We need the main body of a linear guide carriage, 20,000 a year. It passes a table's load to two rows of 6.35 mm balls on a rail.

Sizes are from the rail's middle and from a datum 6 mm above its foot. The rail is 28 wide with its top at 17. Ball rows: ±14.5, height 8, touching at 45°. The table lies at 36 on a flange 90 wide, with four M10 bolts from above on 72 x 52; their tips may come through. Returning balls run in sleeves of 8.9 outside diameter at ±12.95, height 28.33. A cap on each end is held by M3 screws at ±24, height 26, reaching 6.6 deep. Seals lie under the legs, from 15 to 23 out, with their tops at 3.5.

Load: 20 kN down or up, 8 kN sideways. Coolant splashes it. Limits: 95 long, 1.3 kg.

The ball contacts decide the steel. With 8 balls a row fully loaded, each contact takes 20,000 / (2 × 8 × 0.707) = 1,770 N, which needs about 58 HRC, and coolant rules out plain bearing steel. So it is 440C, forged near its section, machined all over, hardened and then ground.

Each raceway is an arch of two 3.5 radius flanks, 0.55 of the ball, flared over the last 2 mm to catch the balls. At 13° the flare is too steep to load them gently, so a crown does: over the last 12.7 mm at each end, the raceway is ground to fall away by 0.02. The 55.2 mm between the crowns holds the 8 fully loaded balls. A length of 80.6 gives enough balls. Solid legs of full width would bring the mass over 1.3 kg, so the flanks slope in under a 10 mm flange, and scallops of 12 radius clear the bolts' tips.

The 9 mm return bores have 5.3 mm of steel below them and 2.6 above. They are about 9 diameters long, so they are drilled from both ends and reamed. All threads are tapped before hardening. A rebate 0.5 deep takes each bottom seal.

The model, in FreeCAD:

```python
"""Body: X across from the rail's middle, Y up from the brief's datum, Z along the rail from mid-length."""

import FreeCAD as App
import Part
from FreeCAD import Vector
import math

RAIL_W = 28
RAIL_H = 23
BLOCK_H = 42
TOP = 36
RAIL_TOP = TOP - BLOCK_H + RAIL_H
CHANNEL_X, CHANNEL_Y, CHANNEL_R = RAIL_W / 2 + 1, RAIL_TOP + 1.5, 2.3
BODY_W, BODY_L, FLANGE_T, SOLE = 90, 80.6, 10, 3
FLANGE_Y = TOP - FLANGE_T
FLANK_LOW, FLANK_HIGH, FLANK_R = 33.7, 38.3, 2.3
TOP_CHAMFER, SOLE_R, ROOT_R, REBATE_R, EDGE_BREAK = 1.5, 2, 0.76, 0.38, 0.4
RECESS_IN, RECESS_OUT, RECESS_DEEP, RECESS_RUN = 7.5, 21, 0.6, 0.35
MOUNT_D = 10
MOUNT_ACROSS = 72
MOUNT_ALONG = 52
MOUNT_SINK = 10.8
SCALLOP_R, SCALLOP_X = 12, 42.5
SCREW_D = 3
SCREW_SPAN = 48
SCREW_Y = 26
SCREW_CORE = 2.5
TAP_DEEP = 9
DRILL_DEEP = 11
BALL_D = 6.35
RACE_X, RACE_Y = 14.5, 8
GROOVE_R, CONTACT = 3.5, 45  # gothic arch
ARCH_X, ARCH_Y = ((GROOVE_R - BALL_D / 2) * part(math.radians(CONTACT)) for part in (math.cos, math.sin))  # from the ball's centre to a flank's
CROWN = 0.02  # how far the raceway's flanks fall away toward its ends
CROWN_L = 2 * BALL_D
ENTRY = 0.4
ENTRY_L = 2
TILT = 40
BORE_D = 9
LEAD_IN = 0.25
TRACK_SHIFT = Vector(0.15, -0.05, 0)  # sets the balls' way through the end caps, and so the return bore, off the raceway, so that balls pass the upper edge of the rail's groove
TURN_R = 5.9
TURN_RISE = 16.7
LOOP = App.Placement(Vector(RACE_X, RACE_Y, 0) + TRACK_SHIFT, App.Rotation(Vector(0, 0, 1), TILT))
BORE = LOOP.multVec(Vector(2 * TURN_R, TURN_RISE, 0))
BORE_X, BORE_Y = BORE.x, BORE.y
WIPER_OUT = 23
WIPER_HIGH = 3.5
REBATE_X, REBATE_Y = WIPER_OUT + REBATE_R, WIPER_HIGH
BODY_HALF = [
    (CHANNEL_X, CHANNEL_Y, CHANNEL_R), (CHANNEL_X, REBATE_Y, 0), (REBATE_X, REBATE_Y, REBATE_R), (REBATE_X, SOLE, 0),
    (FLANK_LOW, SOLE, SOLE_R), (FLANK_HIGH, FLANGE_Y, FLANK_R), (BODY_W / 2 - EDGE_BREAK, FLANGE_Y, 0), (BODY_W / 2, FLANGE_Y + EDGE_BREAK, 0),
    (BODY_W / 2, TOP - TOP_CHAMFER, 0), (BODY_W / 2 - TOP_CHAMFER, TOP, 0), (RECESS_OUT, TOP, 0),
    (RECESS_OUT - RECESS_RUN, TOP - RECESS_DEEP, 0), (RECESS_IN + RECESS_RUN, TOP - RECESS_DEEP, 0), (RECESS_IN, TOP, 0)]


def both_halves(half):
    return half + [(-x, y, r) for x, y, r in reversed(half)]


def rounded(corners):
    """A polygon whose corners have radii."""
    points = [Vector(x, y, 0) for x, y, _ in corners]
    bends = []
    for i, (_, _, r) in enumerate(corners):
        corner = points[i]
        if r:
            back = (points[i - 1] - corner).normalize()
            ahead = (points[(i + 1) % len(points)] - corner).normalize()
            half = back.getAngle(ahead) / 2
            run = r / math.tan(half)
            middle = corner + (back + ahead).normalize() * (r / math.sin(half) - r)
            bends.append((corner + back * run, middle, corner + ahead * run))
        else:
            bends.append((corner, corner, corner))
    edges = []
    for i, (start, middle, end) in enumerate(bends):
        edges.append(Part.LineSegment(bends[i - 1][2], start).toShape())
        if corners[i][2]:
            edges.append(Part.Arc(start, middle, end).toShape())
    return Part.Face(Part.Wire(edges))


def scallop():
    """Room for a bolt's tip under the flange, with a rounded mouth."""
    high = FLANGE_Y - SOLE
    diagonal = math.sqrt(0.5)
    mouth = Part.Arc(
        Vector(SCALLOP_R, SOLE_R, 0),
        Vector(SCALLOP_R + SOLE_R * (1 - diagonal), SOLE_R * (1 - diagonal), 0),
        Vector(SCALLOP_R + SOLE_R, 0, 0))
    root = Part.Arc(
        Vector(SCALLOP_R - ROOT_R, high, 0),
        Vector(SCALLOP_R - ROOT_R * (1 - diagonal), high - ROOT_R * (1 - diagonal), 0),
        Vector(SCALLOP_R, high - ROOT_R, 0))
    profile = Part.Wire([
        Part.LineSegment(Vector(SCALLOP_R + SOLE_R, 0, 0), Vector(0, 0, 0)).toShape(),
        Part.LineSegment(Vector(0, 0, 0), Vector(0, high, 0)).toShape(),
        Part.LineSegment(Vector(0, high, 0), Vector(SCALLOP_R - ROOT_R, high, 0)).toShape(),
        root.toShape(),
        Part.LineSegment(Vector(SCALLOP_R, high - ROOT_R, 0), Vector(SCALLOP_R, SOLE_R, 0)).toShape(),
        mouth.toShape()])
    return Part.Face(profile).revolve(Vector(0, 0, 0), Vector(0, 1, 0), 360)


def raceway(z, fall):
    """Section of the right raceway: each flank is an arc that touches the ball at the contact angle, or falls away from it there."""
    angle = math.radians(CONTACT)
    middle = Vector(RACE_X - ARCH_X + fall * math.cos(angle), RACE_Y, z)
    drop = ARCH_Y - fall * math.sin(angle)
    across = Vector(math.sqrt(GROOVE_R ** 2 - drop ** 2), 0, 0)
    up = Vector(0, GROOVE_R - drop, 0)
    return Part.Wire([
        Part.Arc(middle - across, middle + up, middle + across).toShape(),
        Part.Arc(middle + across, middle - up, middle - across).toShape()])


def both_sides(shape):
    return [shape, shape.mirror(Vector(0, 0, 0), Vector(1, 0, 0))]


def four_corners(shape):
    sides = both_sides(shape)
    return sides + [s.mirror(Vector(0, 0, 0), Vector(0, 0, 1)) for s in sides]


def cut_all(shape, tools):
    for tool in tools:
        shape = shape.cut(tool)
    return shape


END = BODY_L / 2
INWARD = Vector(0, 0, -1)
DOWN = Vector(0, -1, 0)

pocket = scallop()
profile = rounded(both_halves(BODY_HALF))
body = profile.translated(Vector(0, 0, -END)).extrude(Vector(0, 0, BODY_L))

# raceways: level between the crowns, which fall away to both ends
sections = [raceway(-END, CROWN), raceway(CROWN_L - END, 0), raceway(END - CROWN_L, 0), raceway(END, CROWN)]
body = cut_all(body, both_sides(Part.makeLoft(sections, True, True)))  # a solid, straight from section to section

entry = Part.makeCone(BALL_D / 2 + ENTRY, BALL_D / 2 - 0.05, ENTRY_L, Vector(RACE_X, RACE_Y, END), INWARD)
body = cut_all(body, four_corners(entry))

screw = Vector(SCREW_SPAN / 2, SCREW_Y, END)
body = cut_all(body, four_corners(Part.makeCylinder(SCREW_D / 2, TAP_DEEP, screw, INWARD)))
body = cut_all(body, four_corners(Part.makeCylinder(SCREW_CORE / 2, DRILL_DEEP, screw, INWARD)))

bore = Part.makeCylinder(BORE_D / 2, BODY_L, Vector(BORE_X, BORE_Y, -END))
lead_in = Part.makeCone(BORE_D / 2 + LEAD_IN, BORE_D / 2, LEAD_IN, Vector(BORE_X, BORE_Y, END), INWARD)
body = cut_all(body, both_sides(bore))
body = cut_all(body, four_corners(lead_in))

body = cut_all(body, [
    pocket.translated(Vector(x, SOLE, z))
    for x in (-SCALLOP_X, SCALLOP_X)
    for z in (-MOUNT_ALONG / 2, MOUNT_ALONG / 2)])
body = body.removeSplitter()

mount = Vector(MOUNT_ACROSS / 2, TOP, MOUNT_ALONG / 2)
sink = Part.makeCone(MOUNT_SINK / 2, MOUNT_D / 2, (MOUNT_SINK - MOUNT_D) / 2, mount, DOWN)
body = cut_all(body, four_corners(Part.makeCylinder(MOUNT_D / 2, FLANGE_T, mount, DOWN)))
body = cut_all(body, four_corners(sink))

result = body.removeSplitter()
Part.show(result)
```
